Inside the right thigh of a walking robot a steering rod moves close to a cable. Design a guard that keeps the two apart; 400 a year.

Origin on the knee axis at the thigh's floor, x toward the hip, y up, z toward the cover, in mm. The rod, 10 x 10, lies parallel to x between z = 7.5 and 17.5. It sweeps sideways, and its edges reach from y = 12.5 to 39. Its eye comes as far as x = 40 at the knee end, and nothing of the crank comes nearer than x = 160. A post for the crank's outer bearing stands on the floor from x = 143.5 to 154, between y = -11 and 11. The cable, Ø5, lies in a slack loop in a pocket 4 deep in the floor, from x = 57 to 130 and up to about y = 35, and leaves it on the side below y = 9. Round the pocket the aluminium floor is 7 thick. The cover's inner face is at z = 23, but over the pocket the cover is hollowed to the same outline, and its face is at z = 26.5. The guard carries only the cable's push.

Two things need covering: the loop under the rod, and the cable beside it. So the guide is a roof with a wall along one edge, both 1.5 mm thick.

The roof lies from z = 3 to 4.5. With the pocket's 4 mm this leaves 7 mm of height for the 5 mm cable, and 3 mm between roof and rod. The wall stands from y = 9.5 to 11, so the rod passes it by 1.5 mm at its lowest, and ends 0.5 mm short of the cover. Where the cover is hollowed the gap is 4 mm, still too low for the 5 mm cable. Both stop at x = 141, 2.5 mm before the post, and the wall begins at 44, clear of the rod's eye.

Two Ø8 feet stand on the thick floor, one at each end of the pocket, where M3 screws find enough thread. Low button heads pass under the rod.

It is printed in PA12 powder: at 400 a year for each hand, so small and lightly loaded a piece does not repay two moulds.

The model, in FreeCAD:

```python
"""Lead guide right. A roof over the loop of the wheel's lead, under the rod, and a wall beside the rod.
Here z = 0 lies 5 under the thigh's floor; x and y start from the knee axis."""

import math
import FreeCAD as App
import Part
from FreeCAD import Vector

CLEAR = {2.5: 2.9, 3: 3.4, 4: 4.5, 5: 5.5, 8: 9}
MOUNT_LIP = 5
THIGH_FLOOR = MOUNT_LIP
COVER_INSIDE = 28
GUIDE_WALL, GUIDE_ROOF, GUIDE_T, GUIDE_SCREWS = ((44, 9.5), (141, 11)), 8, 1.5, [(52, 24), (136, 27)]  # the guide keeps that lead from the rod
SIDE_PLAY = 0.5


def rounded(corners, z=0.0):
    """A face from corners (x, y) or (x, y, radius)."""
    ends = []
    for before, corner, after in zip([corners[-1], *corners], corners, [*corners[1:], corners[0]]):
        here, radius = Vector(*corner[:2], z), corner[2] if len(corner) > 2 else 0
        back, on = ((Vector(*other[:2], z) - here).normalize() for other in (before, after))
        half = back.getAngle(on) / 2
        leg, rise = radius / math.tan(half), radius / math.sin(half) - radius
        ends.append((here + back * leg, here + (back + on).normalize() * rise if radius else None, here + on * leg))
    edges = []
    for (start, middle, end), following in zip(ends, [*ends[1:], ends[0]]):
        if middle is not None:
            edges.append(Part.Arc(start, middle, end).toShape())
        edges.append(Part.LineSegment(end, following[0]).toShape())
    return Part.Face(Part.Wire(edges))


def prism(corners, z0, z1):
    """Extrudes an outline from one height to another."""
    return rounded(corners, z0).extrude(Vector(0, 0, z1 - z0))


def box_outline(length, width, radius=0.0, centre=(0, 0)):
    return [(centre[0] + a * length / 2, centre[1] + b * width / 2, radius) for a, b in ((1, -1), (1, 1), (-1, 1), (-1, -1))]


def bosses(places, diameter, z0, z1):
    """Round bosses between two heights."""
    return [Part.makeCylinder(diameter / 2, z1 - z0, Vector(x, y, z0)) for x, y in places]


(start, near), (end, far) = GUIDE_WALL
roof = prism([(start + 3, near), (end, near), (end, 38, 4), (56, 36, 4), (start + 3, 27, 4)], GUIDE_ROOF, GUIDE_ROOF + GUIDE_T)
wall = prism(box_outline(end - start, far - near, 0.7, ((start + end) / 2, (near + far) / 2)), GUIDE_ROOF, COVER_INSIDE - SIDE_PLAY)
guide = roof.multiFuse([wall, *bosses(GUIDE_SCREWS, 8, THIGH_FLOOR, GUIDE_ROOF)]).removeSplitter()
for hole in bosses(GUIDE_SCREWS, CLEAR[3], THIGH_FLOOR, GUIDE_ROOF + GUIDE_T):
    guide = guide.cut(hole)

result = guide.removeSplitter()
Part.show(result)
```
